Design the pinion for a coreless motor in a small flying toy. Datum: the tip of the motor's shaft, with z running toward the motor.

- Motor shaft: 0.8 mm steel, plain, 3.5 mm long from tip to motor face.
- Gear: acetal, 49 teeth, module 0.3, 20°, profile shift -0.5, addendum 1.05 modules, teeth thinned by 0.13 mm for backlash, at 8.375 mm centres (±0.05).
- The gear's 1.2 mm face lies at z 0.2 to 1.4 at rest, and moves up to 0.8 mm toward the motor in flight.
- A fixed wall at z 2.7.
- Ratio 7 to 1.
- Torque 0.7 mN m at most, at up to 36,400 rpm.
- Pressed on by hand, to the right depth without a gauge; no glue.
- 600,000 a year.

Seven teeth give the ratio, but so few would be badly undercut. A profile shift of +0.5 thickens their roots, and the addendum is held to 0.9 modules.

The root circle is 1.5 mm across, which leaves 0.37 mm round the bore. That thin sleeve has to stretch over the shaft and keep its grip. PA6 does so, and it runs well against the acetal gear. The bore is 0.76 mm, so it stretches by 0.04, about 5 %. A tapered mouth, 0.3 mm long, starts the shaft.

The bore is blind, and the shaft bottoms on a 0.6 mm floor. That sets the depth by itself.

The teeth are 3.1 mm long and reach from z -0.6 to 2.5. They cover the gear from its lowest place to its highest, which ends at 2.2, and stop 0.2 mm short of the wall. The closed end also gives a place for a central gate.

CAD program (CadQuery, mm):

```python
"""Pinion. Here z = 0 is its closed end, and the brief's datum, the tip of the motor's shaft, is at z = 0.6; z runs toward the motor."""

import math
import cadquery as cq

MODULE = 0.3
PINION_TEETH = 7
PRESSURE_ANGLE = 20
PINION_FORM = (0.5, 0.9, 1.5, 0.03)
PINION_FACE, PINION_FLOOR, PINION_BORE, PINION_LEAD_IN = 3.1, 0.6, 0.76, (0.3, 20)  # the motor's shaft bottoms in the bore; lead-in: length, angle


def slope(degrees):
    return math.tan(math.radians(degrees))


def turned(points):
    """A solid about the z axis, from the radii and heights of its outside."""
    outline = [(0, points[0][1]), *points, (0, points[-1][1])]
    return cq.Workplane("XZ").polyline(outline).close().revolve(360, (0, 0), (0, 1))


def toothed(teeth, shift, addendum, dedendum, thicker):
    """An involute wheel with a tooth on +x."""
    pitch, angle = MODULE * teeth / 2, math.radians(PRESSURE_ANGLE)
    base, root, tip = pitch * math.cos(angle), pitch + MODULE * (shift - dedendum), pitch + MODULE * (shift + addendum)
    involute = lambda a: math.tan(a) - a
    half = lambda r: (MODULE * (math.pi / 2 + 2 * shift * math.tan(angle)) + thicker) / (2 * pitch) + involute(angle) - involute(math.acos(min(base / r, 1)))
    point = lambda r, a: (r * math.cos(a), r * math.sin(a))
    start, step = max(base, root), 2 * math.pi / teeth
    middle = (start + tip) / 2

    wheel = cq.Workplane("XY").moveTo(*point(root, -half(root)))
    for k in range(teeth):
        a = k * step
        if k > 0:
            wheel = wheel.lineTo(*point(root, a - half(root)))
        if root < start:
            wheel = wheel.lineTo(*point(start, a - half(start)))
        wheel = (
            wheel.threePointArc(point(middle, a - half(middle)), point(tip, a - half(tip)))
            .lineTo(*point(tip, a + half(tip)))
            .threePointArc(point(middle, a + half(middle)), point(start, a + half(start)))
        )
        if root < start:
            wheel = wheel.lineTo(*point(root, a + half(root)))
    return wheel.close()


long, angle = PINION_LEAD_IN
bore = turned([(PINION_BORE / 2, PINION_FLOOR), (PINION_BORE / 2, PINION_FACE - long), (PINION_BORE / 2 + long * slope(angle), PINION_FACE)])
pinion = toothed(PINION_TEETH, *PINION_FORM).extrude(PINION_FACE).cut(bore)

result = pinion
```
